Design the socket by which a screen hangs on its monitor arm and turns to portrait. It sits on a steel plate fixed to the screen. The plate's raised face, 54 mm across, is z = 0; y is up from the centre.

- Centre: a shoulder rivet, 8 mm across, head underside at z = 5. Under it go a 1 mm washer and disc springs 1.5 mm high, pressing your part down with 380 N.
- Two lugs on the plate, 33 degrees each side of straight down, steady the rim: underside at z = 3.9, inner edge at radius 28.3, wall at 32.8 mm.
- The arm's tongue: z = 10.2 to 14.2, 40 mm wide, top rounded to 24 mm radius, foot at y = −19. The frame behind it is 33.4 mm wide. The screen is lowered over it and rests on its top.
- A latch strip, 20 mm wide, lies at z = 7 on two 2.9 mm tapping screws at x = ±5, y = −20. Its upper part must flex.

Load 8 kg; 100,000 a year.

The part slides on steel and on aluminium and has many small features, so it is moulded in glass-filled nylon. The rivet's stack leaves 5 − 1 − 1.5 = 2.5 mm for the floor, with an 8.2 mm bore. The flange is 65 mm across and its rim 3.5 mm high, 0.4 mm under the lugs.

The tongue's pocket is 40.4 mm wide and 4.3 mm deep, open at the bottom. At the top it closes in a 24.05 mm radius, which rests on the tongue and carries the screen. Rails 2.5 mm thick overlap the tongue by nearly 3 mm a side and leave 34.3 mm for the frame. Ramps at their lower ends lead the tongue in.

The rails are undercuts. Windows through the floor below them let the mould's core form their undersides, so no slides are needed. Two posts and a low wall seat the latch strip at its foot and leave the rest free to flex.

The model, in CadQuery:

```python
"""Hub. z is the height over the monitor's back, so the plate's raised face, the brief's z = 0, is at z = 5.5 here; y is up. The tab is the latch strip."""

from math import radians, sqrt, tan
import cadquery as cq

DRAFT = 1.5
PLAY = 0.1
tongue_w = 40
tongue_t = 4
tongue_r = 24
lead_in = 1.4
hub_d, hub_flange_d, hub_floor, rail_x, rail_from, rail_to = 56, 65, 2.5, 17, -17, 13
tab_w = 20
tab_t = 3
tab_root = -11
tab_screws = [(-5, -20), (5, -20)]
plate_t = 2
emboss_h = 3.5
rivet_d = 8
hub_z = plate_t + emboss_h  # heights over the monitor's back
rim_z, tab_z = hub_z + hub_floor + 1, hub_z + 7
tongue_z = tab_z + tab_t + 0.2
slot_top = tongue_z + tongue_t + 0.2


def lean(depth, draft=DRAFT):
    return depth * tan(radians(draft))


def boss(d, h, draft=DRAFT):
    """A drafted round boss or core that stands on the origin."""
    return cq.Workplane(obj=cq.Solid.makeCone(d / 2, d / 2 - lean(h, draft), h))


def block(l, w, h, r=0, draft=DRAFT):
    """A drafted pad or pocket that stands on the origin."""
    less = lean(h, draft)
    bottom = cq.Sketch().rect(l, w)
    top = cq.Sketch().rect(l - 2 * less, w - 2 * less)
    if r:
        bottom = bottom.vertices().fillet(r).reset()
        top = top.vertices().fillet(r - less).reset()
    return cq.Workplane().placeSketch(bottom, top.moved(cq.Location(cq.Vector(0, 0, h)))).loft(ruled=True)


def turned(*profile):
    """A profile of (r, z) points revolved about z."""
    return cq.Workplane("XZ").polyline(profile).close().revolve(360, (0, 0, 0), (0, 1, 0))


def hub_cores():
    """Windows under the rails, the rails' lead-ins, and pockets that core out the thick places."""
    cores = cq.Workplane()
    for x in (rail_x, -tongue_w / 2 - 0.2):
        ramp = (
            cq.Workplane("YZ", origin=(x, 0, 0))
            .polyline([(rail_from, slot_top), (rail_from + 4 * lead_in, slot_top), (rail_from, slot_top + lead_in)])
            .close()
            .extrude(tongue_w / 2 + 0.2 - rail_x)
        )
        cores = cores.add(ramp)
    cores = cores.combine()
    for spacing, y, core in (
        (
            rail_x + tongue_w / 2 + 0.2,
            (rail_from + rail_to) / 2,
            block(tongue_w / 2 - rail_x + 0.6, rail_to - rail_from + 0.4, slot_top - hub_z, draft=0.8),
        ),
        (28, 0, block(2.6, 42, tab_z - hub_z + 1, 1, 1)),
        (36, rail_to + 2, block(3.4, 7, tab_z - hub_z + 1, 1.5, 1)),
        (47.6, 0, block(3, 18, slot_top - hub_z, 1, 1)),
    ):
        for x in (-spacing / 2, spacing / 2):
            cores = cores.union(core.translate((x, y, hub_z)))
    return cores


floor = hub_z + hub_floor
r, bore = hub_flange_d / 2, rivet_d / 2 + PLAY
hub = turned(
    (bore, hub_z),
    (r, hub_z),
    (r - 0.2, rim_z),
    (r - 2, rim_z),
    (r - 2.2, floor),
    (hub_d / 2, floor),
    (hub_d / 2 - 0.3, slot_top + 2.5),
    (bore, slot_top + 2.5),
)
for width, level in ((tab_w + 1.2, floor), (2 * rail_x + 0.3, slot_top - 0.4)):
    channel = block(width, hub_d + 2, slot_top + 3 - level, draft=1)
    hub = hub.cut(channel.rotate((0, 0, 0), (1, 0, 0), 180).translate((0, 0, slot_top + 3)))

# pocket for the tongue
pocket_r, pocket_x = tongue_r + 0.05, tongue_w / 2 + 0.2
pocket_y = sqrt(pocket_r**2 - pocket_x**2)
hub = hub.cut(
    cq.Workplane(origin=(0, 0, tongue_z - PLAY))
    .moveTo(-pocket_x, -hub_d)
    .lineTo(pocket_x, -hub_d)
    .lineTo(pocket_x, pocket_y)
    .threePointArc((0, pocket_r), (-pocket_x, pocket_y))
    .close()
    .extrude(slot_top - tongue_z + PLAY)
)

# the mouth is open below the rails
hub = hub.cut(
    cq.Workplane()
    .box(tongue_w + 0.4, hub_d, hub_d, centered=(True, False, False))
    .translate((0, rail_from - hub_d, tongue_z))
)
end_x = sqrt(pocket_r**2 - rail_to**2)
hub = hub.cut(
    cq.Workplane(origin=(0, 0, tongue_z))
    .moveTo(end_x, rail_to)
    .threePointArc((0, pocket_r), (-end_x, rail_to))
    .close()
    .extrude(hub_d)
)
hub = hub.cut(hub_cores())

# the tab's seat
for x, y in tab_screws:
    hub = hub.union(boss(6.5, tab_z - floor).translate((x, y, floor)))
hub = hub.union(block(tab_w + 2, 2, tab_z - floor).translate((0, tab_root - 1, floor)))
for x, y in tab_screws:
    hub = hub.cut(boss(2.4, tab_z - hub_z, 0.6).translate((x, y, hub_z)))

result = hub
```
